- Holds a driving camera and its infrared ring on the outside of a robot's hull, one at each end: 300 a year.
- Datum: the camera's axis where it meets the hull wall, z outward.
- Wall: four M3 threads at x, y = ±21, and a cable hole on the axis, 8.2 or 16.4 across. The M3 screws are 25 long and need about 6 mm of thread.
- Camera: 17 across, 19.5 long, bonded in, its lens 1.5 proud of the front.
- Infrared ring: 30 across, 1.5 thick with LEDs standing 1.5 higher, bonded in. Its lead leaves 11.5 from the axis and must reach the camera's side, 13 behind the front. Only the camera's own cable goes through the wall's hole.
- A 1 mm front plate, 52 square, holds the ring. It has four M2 x 6 screws on a radius of 23.3, on the x and y axes.
- Rain, mud, and knocks against door frames.

The housing sticks out where the robot bumps into things, so I mill it from polycarbonate, which takes knocks without cracking. At 300 a year a mould isn't worth its price.

It is a block 52 mm square and 18 high. With the 1 mm plate on top, a 25 mm screw has 6 mm left for the wall. The same four screws hold plate, housing and wall together.

From the back a 42 mm pocket, 13 deep, makes room for the leads and leaves a 5 mm front. In that front a recess 30.2 across and 2 deep takes the infrared ring, and a 17.2 mm bore the camera, each with 0.1 mm all round for adhesive. A 3.2 mm hole 11.5 off the axis lets the ring's lead into the pocket. The M2 holes are 6.5 deep in the wall outside the pocket. The corners are cut by 3 mm.

The part in CadQuery (millimetres):

```python
"""Camera housing."""

import cadquery as cq

CLEAR = {2: 2.4, 2.5: 2.9, 3: 3.4, 4: 4.5, 5: 5.5, 6: 6.6, 8: 9}
CAMERA_H = 18
CAMERA_SCREWS = [(-21, -21), (-21, 21), (21, -21), (21, 21)]
CAMERA_BEZEL_SCREWS = [(23.3, 0), (0, 23.3), (-23.3, 0), (0, -23.3)]
LENS_D = 17
RING_D = 30
RING_LEAD = 11.5

housing = (
    cq.Workplane("XY")
    .box(52, 52, CAMERA_H, centered=(True, True, False))
    .edges("|Z")
    .chamfer(3)
)
housing = housing.faces("<Z").workplane().circle(42 / 2).cutBlind(-(CAMERA_H - 5))

# camera seat
housing = housing.faces(">Z").workplane().hole(RING_D + 0.2, 2)
housing = (
    housing.faces(">Z")
    .workplane()
    .hole(LENS_D + 0.2)
    .pushPoints([(RING_LEAD, 0)])
    .hole(3.2)  # for the infrared ring's lead
)

housing = (
    housing.faces(">Z")
    .workplane()
    .pushPoints(CAMERA_SCREWS)
    .hole(CLEAR[3])
    .pushPoints(CAMERA_BEZEL_SCREWS)
    .hole(2, 6.5)
)

result = housing
```
